Each sprung wheel of our bomb disposal robot leans on a spring strut, and the strut's upper eye needs a pivot on the hull. Forty a year.

The hull side is a flat steel plate, 10 mm thick. From its outer face, the middle of the eye is 60 mm out. The eye is 16 mm wide, with a 16 mm reamed bore, and must swing a few degrees without binding. It has to come off from outside with a hand tool.

In the hardest knock the strut pushes with 2.6 kN, square to the pivot. The place is open to mud and water.

I make the pivot a plain sleeve, held by one M10 screw through its 10.5 mm bore into the hull plate. Nothing has to be welded to the hull, and a worn pivot is changed from outside.

The collar is 26 mm across and 51.9 mm long, which centres the eye at 60 mm. The journal is 15.94 mm across and 16.2 mm long, so the eye keeps 0.2 mm of end play once a washer closes it in.

At the hull the knock bends the sleeve with 2.6 × 60 = 156 Nm, which gives 93 MPa in the collar. About 20 kN in the screw resists tipping over the rim with 20 × 12.5 = 250 Nm. The foot therefore stays down, though one edge unloads, and the screw must be kept tight.

It is turned from both ends out of S355 and zinc plated against the wet.

The model, in FreeCAD:

```python
"""Top sleeve."""

import FreeCAD as App
import Part
from FreeCAD import Vector

EDGE = 0.5  # lead-in chamfer
PLAY = 0.06  # running clearance
END_PLAY = 0.2
HULL_HALF = 215
STRUT_Y = 275
EYE_W = 16
EYE_BORE = 16

start = HULL_HALF

collar, journal = STRUT_Y - (EYE_W + END_PLAY) / 2 - start, EYE_W + END_PLAY
length = collar + journal
collar_r = 26 / 2
journal_r = (EYE_BORE - PLAY) / 2
bore_r = 10.5 / 2

# Half the section, with every outer corner chamfered
points = [
    Vector(bore_r + EDGE, 0, 0),
    Vector(collar_r - EDGE, 0, 0),
    Vector(collar_r, 0, EDGE),
    Vector(collar_r, 0, collar - EDGE),
    Vector(collar_r - EDGE, 0, collar),
    Vector(journal_r, 0, collar),
    Vector(journal_r, 0, length - EDGE),
    Vector(journal_r - EDGE, 0, length),
    Vector(bore_r + EDGE, 0, length),
    Vector(bore_r, 0, length - EDGE),
    Vector(bore_r, 0, EDGE),
]
section = Part.Face(Part.makePolygon(points + points[:1]))
sleeve = section.revolve(Vector(0, 0, 0), Vector(0, 0, 1), 360)

result = sleeve
Part.show(result)
```
